On the front of a robot's force sensor sits a steel block that presses parts home. This piece carries the block on the sensor. The block must return to the same place after each change.

Datum: the sensor's axis and front face. There the sensor is 80 mm across and has a 25 mm recess, 2.5 deep, four M4 threads, 8 deep, on 56 mm from 30°, and a slot for a 3 mm dowel at radius 26, 165°. That face is the measuring side: nothing but this piece may press on it. The block is 21 × 58 mm and 33 long. Two M4 screws at (0, ±20) come through it from the front and stand out 7 mm. It has slip holes for 3 mm dowels at (6, 25) and (-6, -25).

Expect up to 200 N sideways at the block's end. Build 1,500 a year, as light as is sensible.

The block's screws must not reach the measuring face, so their threads are blind. With 8 mm of thread the drill's point ends about 11 mm deep, and a plate of 15 mm keeps almost 4 mm behind it.

The screws into the sensor go in first. Their heads are sunk 5 mm, below the face on which the block sits, and 10 mm of metal remains under them.

A 24.97 mm spigot, 2 mm long, centres the plate in the sensor. One dowel behind fixes its angle, and two in front place the block, which slips on and off them. The holes are reamed through, and the dowels go in before the plate meets the sensor, which is thus spared the press force.

At 78 mm across it stays inside the sensor's edge and holds all the holes. I turn it from 6061 bar and mill the holes. The 200 N give 200 × 0.048 = 9.6 N m at the sensor's face.

CAD program (OpenSCAD, mm):

```openscad
// Tool plate.

$fn = 192;

function grid(dx, dy) = [for (s = [[1, 1], [-1, 1], [-1, -1], [1, -1]]) [s[0] * dx / 2, s[1] * dy / 2]];
function polar(r, angle) = [r * cos(angle), r * sin(angle)];

eps = 0.3;
PLAY = 0.03;
LEAD = 0.5;  // lead-in chamfers
OUTER_LEAD = 0.8;
THREAD = 4;
PITCH = 0.7;
CLEAR = 4.5;
CLOCKING_DOWEL = 3;
TOOL_PLATE = [78, 15];  // diameter, thickness
TOOL_PLATE_SCREWS = [56, 4, 30];  // a ring of screws: pcd, count, first
WELL = [8, 5];  // counterbore: diameter, depth
TOOL_REGISTER = 25;
SPIGOT = 2;
BORE = 18;
RECESS = 2.5;
BLOCK_HOLES = [[0, 20], [0, -20]];
BLOCK_DEPTH = 8;
REAR_DOWEL = polar(26, 165);
BLOCK_DOWELS = [grid(12, 50)[0], grid(12, 50)[2]];

function ring(pcd, count, first = 0) = [for (k = [0 : count - 1]) polar(pcd / 2, first + 360 * k / count)];

module at(points) {
    for (p = points) translate([p[0], p[1], TOOL_PLATE[1]]) children();
}

// The holes go down from z = 0.
module through_hole(d, depth) {
    translate([0, 0, -depth - eps]) cylinder(d = d, h = depth + 2 * eps);
}

module cleared(depth, well) {
    through_hole(CLEAR, depth);
    translate([0, 0, -well[1]]) cylinder(d = well[0], h = well[1] + eps);
}

// A blind one is drilled past its depth and ends in the drill's point.
module tapped(thread, pitch, depth) {
    r = thread / 2;
    core = (thread - pitch) / 2;
    drilled = depth + 3 * pitch;
    rotate_extrude()
        polygon([
            [0, -drilled - 0.6 * core], [core, -drilled], [core, -depth],
            [r, -depth], [r, eps], [0, eps]
        ]);
}

// A disc of the tool: a spigot behind, a recess in front.
module spacer(d, thick) {
    r = d / 2;
    spigot = (TOOL_REGISTER - PLAY) / 2;
    bore = BORE / 2;
    register = TOOL_REGISTER / 2;
    floor_z = thick - RECESS;
    rotate_extrude()
        polygon([
            // outside
            [spigot - OUTER_LEAD, -SPIGOT], [spigot, -SPIGOT + OUTER_LEAD], [spigot, 0],
            [r - OUTER_LEAD, 0], [r, OUTER_LEAD],
            [r, thick - OUTER_LEAD], [r - OUTER_LEAD, thick],
            // inside
            [register + LEAD, thick], [register, thick - LEAD], [register, floor_z],
            [bore + LEAD, floor_z], [bore, floor_z - LEAD],
            [bore, -SPIGOT + LEAD], [bore + LEAD, -SPIGOT]
        ]);
}

difference() {
    spacer(TOOL_PLATE[0], TOOL_PLATE[1]);

    // sensor screws
    at(ring(TOOL_PLATE_SCREWS[0], TOOL_PLATE_SCREWS[1], TOOL_PLATE_SCREWS[2]))
        cleared(TOOL_PLATE[1], WELL);

    // block screws
    at(BLOCK_HOLES) tapped(THREAD, PITCH, BLOCK_DEPTH);

    // dowels
    at(concat([REAR_DOWEL], BLOCK_DOWELS)) through_hole(CLOCKING_DOWEL, TOOL_PLATE[1]);
}
```
